An electrical box sits under the deck of an outdoor vehicle and needs its cover. Rain drips through from above.

Seen from above, with the box's middle as datum:
- Front and rear rims are flat and carry the screws: M5 at y = ±420, x = 0, ±190 and ±380. The rims lie on frame beams that reach from y = ±395 to ±445.
- The left and right walls end in bare 3 mm edges, centred at x = ±398.5. No screws are possible there.
- A foam gasket, 12 x 6 mm, runs round at x = ±398.5 and y = ±407. Spacers 4 mm high stand at the screws.
- Frame rails begin at x = ±455, and the deck's stringers pass about 100 mm above.

The cover comes off for repairs with the deck removed. One per vehicle, 50 a year.

The weak places are the two sides without screws: the gasket has to stay pressed over 840 mm from one row of screws to the other. A flat sheet would bow up there. So I fold both sides down into skirts that reach 40 mm below the sheet's underside, and these work as stiffeners. They stand 12 mm outside the walls, so drips fall clear of the gasket, and leave 40 mm to the rails.

Sheet of 3 mm 5052 bends without cracking and needs no paint. The flat part is 890 mm long and covers both rims. The skirts stop at ±392 mm, so they pass between the rims' supports.

Ten 6.5 mm holes take the M5 screws with 1.5 mm of play, enough for a bent box on a welded frame. The spacers set the gap, so the foam is squeezed from 6 to 4 mm however hard the screws are turned. One laser cut and two bends make it.

The part in CadQuery (millimetres):

```python
"""Box lid."""

import cadquery as cq

BEAM = (50, 50, 5)
TUBE = BEAM[0]
BAY_Y = 420
BOX_SCREW_XS = [190 * k for k in range(-2, 3)]
COVER_HOLE = 6.5
BOX_X = 400
BOX_T = 3
LID_Y = 392
LID_SKIRT = 40
BOX_RIM = BAY_Y + TUBE / 2
BASE = (True, True, False)

LID_SCREWS = [(x, y) for y in (-BAY_Y, BAY_Y) for x in BOX_SCREW_XS]

x, rim = BOX_X + 5 * BOX_T, BOX_X + 2 * BOX_T

inside = (
    cq.Workplane("XY", origin=(0, 0, -LID_SKIRT))
    .box(2 * (x - BOX_T), 2 * LID_Y, LID_SKIRT, centered=BASE)
    .edges("|Y and >Z")
    .fillet(BOX_T)
)
top = cq.Workplane("XY").box(2 * rim, 2 * BOX_RIM, BOX_T, centered=BASE)

lid = (
    cq.Workplane("XY", origin=(0, 0, -LID_SKIRT))
    .box(2 * x, 2 * LID_Y, LID_SKIRT + BOX_T, centered=BASE)
    .edges("|Y and >Z")
    .fillet(2 * BOX_T)
    .cut(inside)
    .union(top)
    .faces(">Z")
    .workplane(origin=(0, 0, BOX_T))
    .pushPoints(LID_SCREWS)
    .hole(COVER_HOLE)
)

result = lid
```
